- Job: the floor of a drone's body, joining four arms, circuit boards and battery.
- Datum: centre of the upper face; y points to the tail; mm.
- Arms lie on top, 40 degrees from x. M3 bolts (±27.6, ±23.1) and (±45.2, ±37.9); 3 mm dowels, tight here, (±32.9, ±27.6) and (±50.9, ±42.7).
- End blocks: M3 (±17, ±187). Hangers: M3 (±6, ±178).
- Boards, M3: 30.5 square at y 0; 46 x 74 at y 88; 46 x 44 at y -57; 46 x 64 at y -121.
- Battery socket: 21 x 10 body at y 150, M3 at x ±14.5.
- Flow sensor (y -112) and floor lamp (y -71) below: M2 at x ±10.
- Cable grommets: 12 mm holes at y -143 and -90.
- Load: a deck above, 43 mm between middle planes, shares each arm's 2.7 N m, leaving up to 63 N in-plane pull an arm.
- Wet, gritty; 40 a year. Carbon and glass plate can't be cut.

The arms' moment reaches this piece mainly as pull in its plane: 2.7 N m / 43 mm = 63 N. That suits a thin flat sheet, so I choose 2.5 mm phenolic laminate, routed in one outline with every hole; carbon and glass plate are ruled out.

The outline follows the bolts. It is 384 mm long and 56 wide toward nose and tail, and swells to 112 at the outer arm bolts, leaving 11 mm from bolt centre to side edge. Corners are rounded at 5 mm.

Dowel holes are reamed to 2.98 mm, so that 3 mm dowels stay in the plate when an arm comes off. M3 holes are 3.4 mm and need no such accuracy.

Six windows take out material between the hole rows. Beside the 32 mm wide ones, 12 mm rails remain, or 8.6 mm net at a board screw. The socket's own window is 21.6 x 10.6 mm, 0.3 mm clear on each side.

The part in build123d (millimetres):

```python
"""Lower plate. z = 0 is its underside; the brief's datum, the upper face, lies at z = 2.5."""

from math import cos, radians, sin
from build123d import *

QUARTERS = [(-1, -1), (-1, 1), (1, 1), (1, -1)]  # rotors 1 to 4: front right, rear right, rear left, front left
CUT = Mode.SUBTRACT
M3_CLEAR = 3.4
M2_CLEAR = 2.4
DOWEL_D = 3
DOWEL_FIT = 0.02
GROMMET_HOLE = 12  # for cable grommets
ARM_ANGLE = 40
ARM_Z = 114
ARM_BOLTS, ARM_DOWELS = (36, 59), (43, 66.5)  # radii from the centre
PLATE_T, PLATE_HALF, NOSE_Y = 2.5, 28, 192
PLATE_Z = ARM_Z - PLATE_T
HANGER_FLANGE = 3
HANGER_SCREW = Vector(6, 178, PLATE_Z - HANGER_FLANGE)
END_BOLT = Vector(17, 187, PLATE_Z)
STACK = 30.5
POWER_Y = 88
POWER_HOLES = (46, 74)
DRIVER_Y = -57
DRIVER_HOLES = (46, 44)
COMPUTER_Y = -121
COMPUTER_HOLES = (46, 64)
PLUG_Y = 150
PLUG_BODY = (21, 10)
PLUG_HOLES = 29
FLOW_Y = -112
FLOOR_LAMP_Y = -71
FLOW_HOLES = 20
PLATE_CABLE_WAYS = (-143, -90)
PLATE_WINDOWS = [(0, 0, 21, 40), (0, -46, 30, 28), (0, 68, 32, 38), (0, 114, 32, 44), (0, -164, 24, 14), (0, 166, 24, 12)]  # x, y, width, length


def polar(r, angle, z=0):
    return Vector(r * cos(radians(angle)), r * sin(radians(angle)), z)


def on_arm(r, z=0, across=0):
    return polar(r, ARM_ANGLE, z) + polar(across, ARM_ANGLE + 90)


def square(width, length, y=0):
    return [(sx * width / 2, y + sy * length / 2) for sx, sy in QUARTERS]


BOLT_AT = on_arm(ARM_BOLTS[1])


def plate(outline, thick, holes, windows=()):
    with BuildPart() as part:
        extrude(outline, thick)
        for x, y, d in holes:
            with Locations((x, y, thick)):
                Hole(d / 2)
        if windows:
            with BuildSketch() as cutouts:
                for x, y, width, length in windows:
                    with Locations((x, y)):
                        RectangleRounded(width, length, min(width, length, 10) * 0.4)
            extrude(cutouts.sketch, thick, mode=CUT)
    return part.part


def quartered(point, d):
    return [(sx * point.X, sy * point.Y, d) for sx, sy in QUARTERS]


BOARD_PLACES = [*square(*POWER_HOLES, POWER_Y), *square(*DRIVER_HOLES, DRIVER_Y), *square(*COMPUTER_HOLES, COMPUTER_Y)]
PLATE_HOLES = [
    *[hole for point in (on_arm(ARM_BOLTS[0]), BOLT_AT, END_BOLT, HANGER_SCREW) for hole in quartered(point, M3_CLEAR)],
    *[hole for r in ARM_DOWELS for hole in quartered(on_arm(r), DOWEL_D - DOWEL_FIT)],
    *[(x, y, M3_CLEAR) for x, y in (*square(STACK, STACK), *BOARD_PLACES)],
    *[(s * PLUG_HOLES / 2, PLUG_Y, M3_CLEAR) for s in (-1, 1)],
    *[(s * FLOW_HOLES / 2, y, M2_CLEAR) for y in (FLOW_Y, FLOOR_LAMP_Y) for s in (-1, 1)],
    *[(0, y, GROMMET_HOLE) for y in PLATE_CABLE_WAYS],
]
PLUG_WINDOW = (0, PLUG_Y, PLUG_BODY[0] + 0.6, PLUG_BODY[1] + 0.6)


def waisted(corners, radius):
    """An outline that is symmetric about x = 0, from its right half, with rounded corners."""
    with BuildSketch() as outline:
        Polygon(*corners, *[(-x, y) for x, y in reversed(corners)], align=None)
        fillet(outline.vertices(), radius)
    return outline.sketch


wide, shoulder = BOLT_AT.X + 11, BOLT_AT.Y + 11
half = [(PLATE_HALF, NOSE_Y), (PLATE_HALF, shoulder + 6), (wide, shoulder), (wide, shoulder - 16), (wide - 22, 14)][::-1]

result = plate(waisted([(x, -y) for x, y in half[::-1]] + half, 5), PLATE_T, PLATE_HOLES, [*PLATE_WINDOWS, PLUG_WINDOW])
```
